Design the closure for a levelling pivot on a palletizing robot; 400 are needed a year.

The pivot's housing has a Ø68 bore. A taper roller bearing sits in it with its outer ring 9 mm below the housing's face. Shims, about 1 mm in all and 62 to 68 mm in diameter, lie on that ring.

The closure has to:
- press on the shims and so set the bearing's preload;
- take up to 6 kN of thrust from the ring;
- clear a Ø46 washer, which turns with the pin and ends 1 mm below the housing's face;
- keep dust out and hold grease for the pivot's life, as there is no nipple;
- use the housing's six M6 threads on Ø86, and stay within Ø110.

A spigot 8 mm long reaches into the bore and ends on the 1 mm of shims. Its rim runs from Ø62 to Ø68, the same as the shims, so it touches nothing that turns. Between its chamfers 300 mm² bear on them, so the thrust of 6 kN gives 20 MPa.

The flange is 102 mm across and 8 thick. Six screws share the thrust at 1 kN each.

The middle rises as a Ø68 dome, 18 mm high over the housing's face. Its hollow leaves 12 mm above the washer, and that space holds about 36 cm³ of grease. The top is solid and 7 mm thick, so it shrugs off knocks and has no joint to leak.

All of it is round, so it is turned from C45 bar, spigot first, then drilled and painted.

CAD program (build123d, mm):

```python
"""Six screw cap."""

import math
from dataclasses import dataclass
from build123d import *

def polar(length, angle):
    return (length * math.cos(math.radians(angle)), length * math.sin(math.radians(angle)))


METRIC = {3: (0.5, 3.4, 5.5, 6.5, 2.5), 4: (0.7, 4.5, 7, 8, 3), 6: (1, 6.6, 10, 11, 5), 8: (1.25, 9, 13, 15, 6), 10: (1.5, 11, 16, 18, 8), 12: (1.75, 13.5, 18, 20, 10), 16: (2, 17.5, 24, 26, 14)}
POINT = 140  # drill point
LINK_BEARING = (40, 68, 19, 14.5)


def top(z, x=0, y=0):
    return Pos(x, y, z)


def steps(count, first=0):
    return [first + 360 * k / count for k in range(count)]


def round_about(place, pcd, angles):
    return [place * Pos(*polar(pcd / 2, a)) for a in angles]


def broken(profile):
    """A half section (r, z) with a chamfer at each point that has a third number."""
    points = []
    for a, p, b in zip(profile[-1:] + profile[:-1], profile, profile[1:] + profile[:1]):
        ways = [(Vector(*q[:2]) - Vector(*p[:2])).normalized() for q in (a, b)]
        points += [(p[0] + w.X * p[2], p[1] + w.Y * p[2]) for w in ways] if len(p) > 2 else [p]
    return points


def section(profile):
    return Face(Wire.make_polygon([(r, 0, z) for r, z in broken(list(profile))]))


def ring(*profile):
    return Solid.revolve(section(profile), 360, Axis.Z)


@dataclass
class Drilled:
    places: list
    d: float
    depth: float
    thread: int = 0
    thread_depth: float = 0
    head: tuple = ()  # counterbore: diameter, depth
    sunk: float = 0  # countersink's diameter
    reamed: bool = False

    def body(self):
        r, tip = self.d / 2, self.d / 2 / math.tan(math.radians(POINT / 2))
        mouth = [(r, 0)]
        if self.thread:
            mouth = [(self.thread / 2, 0), (self.thread / 2, -self.thread_depth), (r, -self.thread_depth)]
        if self.head:
            mouth = [(self.head[0] / 2, 0), (self.head[0] / 2, -self.head[1]), (r, -self.head[1])]
        if self.sunk:
            mouth = [(self.sunk / 2, 0), (r, r - self.sunk / 2)]
        return ring((0, 0), *mouth, (r, -self.depth), (0, -self.depth - tip))


def clearance(places, size, wall, head=0):
    return Drilled(places, METRIC[size][1], wall + 1, head=(METRIC[size][3], head) if head else ())


def machine(features):
    """Cuts the features into the part that is being built."""
    for feature in features:
        cutter = feature.body()
        with Locations(*feature.places):
            add(cutter, mode=Mode.SUBTRACT)


SPIGOT, SHIMS = 9, 1  # a cap's spigot with the pack of shims under it, which is made up to set the bearings' preload
CAP_6 = (LINK_BEARING, 102, 8, 86, steps(6, 30), 6)
SLIP = 0.03  # off the radius of a pilot
DOME, DOME_INSIDE = 18, 11  # of a closed cap
FLAT_CAP = 16  # the four-screw caps are plain discs, with their screws let in


def cap_section(cap, hollow, dome):
    """The hollow leaves room for the bearing's cage; an open cap has a relief for it, under its seal."""
    spigot, rim, flange, relief = cap[0][1] / 2 - SLIP, cap[1] / 2, cap[2], 0 if dome else 2
    body = [(hollow + relief, SHIMS - SPIGOT, 0.5), (spigot, SHIMS - SPIGOT, 1), (spigot, 0), (rim, 0, 0.5), (rim, flange, 1)]
    if dome == rim:
        return [*body[:-1], (rim, FLAT_CAP, 1), (0, FLAT_CAP), (0, DOME_INSIDE), (hollow, DOME_INSIDE)]
    return [*body, (dome, flange), (dome, DOME, 2), (0, DOME), (0, DOME_INSIDE), (hollow, DOME_INSIDE)] if dome else [*body, (hollow, flange, 1), (hollow, -2), (hollow + relief, -2)]


def cap_cuts(cap):
    return [clearance(round_about(top(cap[2]), cap[3], cap[4]), cap[5], cap[2])]


CAP_6_SECTION = cap_section(CAP_6, 31, 34)
profile = CAP_6_SECTION
features = cap_cuts(CAP_6)

with BuildPart() as part:
    revolve(section(profile), Axis.Z)
    machine(features)

result = part.part
```
